The lower part of a humanoid's back cover. The whole back must come off on its own, to reach the electronics behind it. Datum: the waist's vertical axis, x forward, y left; heights from the waist band's lower edge.

- Frame: a flat plate whose rear face is at x −54, with M3 threads at y ±42, height 192.
- The upper part of the back joins at height 278, for good, and has two screws of its own.
- The side covers end at x −72 (height 122), −80 (158), −81 (211) and −74 (266).
- The waist band below ends in an arch, 63 high in the middle, with a radius of 400 seen from behind.
- Neighbouring surfaces run on smoothly: at height 155 the back is at x −102, at 215 at −110.
- It carries only itself and a steadying hand. 40 a year, painted.

A large, gently curved skin with nothing behind it for some 50 mm: it's a case for thin walls and a few long posts.

The wall is 2, printed in PA12 powder, since a mould this large can't pay at 40 a year. Two posts of Ø10 grow from the skin and stand on the frame plate. They are bored to 6.2 from outside almost to their foot, so short M3 screws do, and a long key reaches them without any other cover coming off.

Toward the waist band the gap is 0.6, and toward the side covers about 1. That is enough for printed and painted edges not to touch, and for the panel to lift straight back.

The top edge is cut flat at 278 and bonded to the upper part. With that part's two screws, the finished back then stands on four posts.

The model, in CadQuery:

```python
"""Back lower."""

import math
import cadquery as cq

FIX_CLEAR = 3.4
FIX_FLOOR = 2.3
FIX_BOSS = 9
FIX_SINK = 6.2
WALL, SEAM = 2, 0.6
TORSO_ROWS = [(-8, -66, 66, 66, 2), (15, -72, 65, 68, 2), (40, -82, 65, 74, 2.05), (64, -88, 68, 80, 2.1), (100, -91, 80, 90, 2.2), (155, -102, 98, 108, 2.4), (215, -110, 116, 120, 2.55), (290, -108, 130, 128, 2.7),
              (365, -120, 134, 130, 2.9), (420, -132, 126, 132, 3.2), (460, -128, 114, 132, 3.2), (500, -111, 99, 127, 3), (526, -95, 86, 112, 2.6), (546, -72, 72, 82, 2.3), (557, -47, 63, 56, 2)]


def evened(rows, count):
    """Rows at even steps, on curves that pass through the given ones and never overshoot them."""
    steps = [math.hypot(b[0] - a[0], max(abs(v - u) for u, v in zip(a[1:4], b[1:4]))) for a, b in zip(rows, rows[1:])]
    rates = [[(v - u) / h for u, v in zip(a, b)] for a, b, h in zip(rows, rows[1:], steps)]
    slopes = [rates[0], *([2 * p * q / (p + q) if p * q > 0 else 0 for p, q in zip(a, b)] for a, b in zip(rates, rates[1:])), rates[-1]]
    out = []
    for i in range(count):
        s, k = i * sum(steps) / (count - 1), 0
        while k < len(steps) - 1 and s > steps[k]:
            s, k = s - steps[k], k + 1
        t, h = s / steps[k], steps[k]
        out.append([(1 + 2 * t) * (1 - t) ** 2 * a + t * (1 - t) ** 2 * h * p + t * t * (3 - 2 * t) * b + t * t * (t - 1) * h * q for a, b, p, q in zip(rows[k], rows[k + 1], slopes[k], slopes[k + 1])])
    return out


def closed_curve(points):
    return cq.Wire.assembleEdges([cq.Edge.makeSpline([cq.Vector(*p) for p in points], periodic=True, parameters=[float(k) for k in range(len(points) + 1)])])


def section(z, back, front, half, full):
    points = []
    for k in range(20):
        a = math.radians(198 + 360 * k / 20)
        c, s = math.cos(a), math.sin(a)
        r = (abs(c) ** full + abs(s) ** full) ** (-1 / full)
        points.append(((back + front) / 2 + (front - back) / 2 * r * c, half * r * s, z))
    return closed_curve(points)


def body(rows, wall=0.0, ends=(-1, -1)):
    """A smooth solid along Z through rows. With a wall it is the room inside, whose ends lie so far inside the first and last row."""
    if wall:
        near = [(max(k - 1, 0), min(k + 1, len(rows) - 1)) for k in range(len(rows))]
        walls = [[wall * min(math.hypot(1, (q - p) / (rows[b][0] - rows[a][0])), 2.5) for p, q in zip(rows[a][1:4], rows[b][1:4])] for a, b in near]
        shifts = [ends[0], *[0] * (len(rows) - 2), -ends[1]]
        rows = [(r[0] + dz, r[1] + w[0], r[2] - w[1], r[3] - w[2], r[4]) for r, w, dz in zip(rows, walls, shifts)]
    return cq.Workplane(obj=cq.Solid.makeLoft([section(*r) for r in evened(rows, 2 * len(rows) - 1)]))


CAGE = (46, 54)  # inner and outer faces of the front and back plates
BAND_SADDLE = (63, 400)  # height and radius of the band's upper edge, seen from the front
PANEL_FIXES = [(-42, 192), (42, 192)]  # y and z; the back comes off by itself
FLANK_SEAM = [(-66, 30), (-70, 87), (-72, 122), (-80, 158), (-81, 211), (-74, 266), (-74, 314), (-82, 376), (-88, 427), (-80, 471), (-57, 505), (-18, 527), (25, 524), (62, 505), (88, 460), (92, 400), (83, 326),
              (63, 246), (45, 167), (24, 107), (8, 30)]
PANEL_JOINT = 278  # chest, back and right flank are printed in two and bonded here, since the chamber takes 380


def under_saddle(gap):
    return cq.Workplane("YZ").center(0, BAND_SADDLE[0] - BAND_SADDLE[1]).circle(BAND_SADDLE[1] + gap).extrude(150, both=True)


def between_seams(gap):
    """What belongs to the flanks, right through the torso."""
    points = []
    for x, z in FLANK_SEAM:
        d = math.hypot(x, z - 300)
        points.append((x + gap * x / d + math.copysign(gap, x + 30), z + gap * (z - 300) / d))
    return cq.Workplane("XZ", origin=(0, -200, 0)).spline(points).close().extrude(-400)


def rods(x, d, length):
    """Cylinders at the panel's fixes, from x towards the rear."""
    return cq.Workplane("YZ", origin=(x, 0, 0)).pushPoints(PANEL_FIXES).circle(d / 2).extrude(-length)


# the rear of the torso's shell, below the joint
lower_rear = cq.Workplane("XY").box(150, 300, PANEL_JOINT, centered=(False, True, False)).translate((-150, 0, 0))
panel = (
    body(TORSO_ROWS)
    .cut(body(TORSO_ROWS, WALL, (-1, WALL)))
    .intersect(lower_rear)
    .cut(under_saddle(SEAM))
    .cut(between_seams(SEAM))
)

# posts end in the middle of the torso's wall
posts = rods(-CAGE[1], FIX_BOSS + 1, 100).intersect(body(TORSO_ROWS, WALL / 2))

result = (
    panel.union(posts)
    .cut(rods(-CAGE[1] + 1, FIX_CLEAR, 5))
    .cut(rods(-CAGE[1] - FIX_FLOOR, FIX_SINK, 130))
)
```
